A small oil and gas strut springs the nose wheel of an unmanned aircraft. Its piston runs in a honed steel bore and is pushed by a rod.

1. Bore: 18 mm, with 37 mm between its two end stops. Its lowest 7 mm are wider, for the lower stop's thread and a lead-in, and can't seal. The stroke is 21 mm, and the piston itself meets the stops.
2. Rod: 12 mm in diameter, with a flat end 10 mm across. It is joined by an M6 stud 16 mm long, half of it in each piece.
3. Oil pressure above the piston: 5.1 MPa extended, about 24 MPa at full stroke.
4. Seal: an O-ring of 14 mm bore and 2 mm cord.
5. It slides at every bump and must not score the bore.
6. It rests on the lower stop, a ring of 12 mm bore, whenever the aircraft flies.
7. 20 a year.

The stops fix the length: 37 - 21 = 16 mm. At full stroke 24 MPa on an 18 mm bore is about 6.1 kN. The piston passes this to the rod's end, whose face round the stud is about 50 mm², so it bears with some 120 MPa. Phosphor bronze stands that and runs on honed steel without scoring it. The piece is turned from bar.

The outside is 17.94 mm, only 0.06 mm under the bore, which leaves the O-ring little gap to be squeezed into. The groove's bottom is 14.7 mm, so the 2 mm cord is pressed to 1.65 mm, about 17%. The groove is 4.1 mm wide: 1.4 mm for a back-up ring and 2.7 mm for the cord, which fills some 70% of that room and can still swell. It lies 3 mm under the crown.

The O-ring alone isn't fit for 24 MPa. Even with the piston centred, the gap is 0.03 mm all round, over which an O-ring of the usual 70 Shore rubber is good for only some 10 MPa; beyond that it is nibbled away. So a slit PTFE back-up ring 1.4 mm thick lies under the O-ring, on the side away from the oil, and shuts the gap. The strut's designer is asked to list it with the O-ring: 14.7 mm inside, 18 mm outside. The groove's lower edge is 8.9 mm above the rod's end, still in the full bore when the piston rests on the lower stop.

The M6 thread is 10 mm deep from the rod's side and blind, so no oil passes through. Both ends have a small chamfer.

The model, in build123d:

```python
"""Oleo piston."""

import math
from functools import cache
from build123d import *

PITCH = {3: 0.5, 4: 0.7, 5: 0.8, 6: 1, 8: 1.25, 10: 1.5, 12: 1.75, 32: 1.5}
OLEO_PISTON = (17.94, 16)
OLEO_GROOVE = (14.7, 4.1, 3)  # bottom, width for the O-ring and a 1.4 back-up ring below it, under the crown
OLEO_STUD = (6, 16)
OLEO_STUD_TAP = 10


def tan(degrees):
    return math.tan(math.radians(degrees))


def revolved(steps):
    """A turned piece through points (diameter, z)."""
    with BuildPart() as piece:
        with BuildSketch(Plane.XZ):
            Polygon(*((d / 2, z) for d, z in steps), align=None)
        revolve(axis=Axis.Z)
    return piece.part


def stud_hole():
    """The tapped hole for a stud of the oleo's rod, from z = 0 up."""
    thread = OLEO_STUD[0]
    core = thread - PITCH[thread]
    return [(0, OLEO_STUD_TAP + 2.5 + core / 2 / tan(59)), (core, OLEO_STUD_TAP + 2.5), (core, OLEO_STUD_TAP), (thread, OLEO_STUD_TAP), (thread, 0)]


@cache
def make_oleo_piston():
    """z up from the rod.."""
    (d, length), (bottom, width, land) = OLEO_PISTON, OLEO_GROOVE
    groove = [(d, length - land - width), (bottom, length - land - width), (bottom, length - land), (d, length - land)]
    return revolved([*stud_hole(), (d - 0.6, 0), (d, 0.3), *groove, (d, length - 0.3), (d - 0.6, length), (0, length)])


result = make_oleo_piston()
```
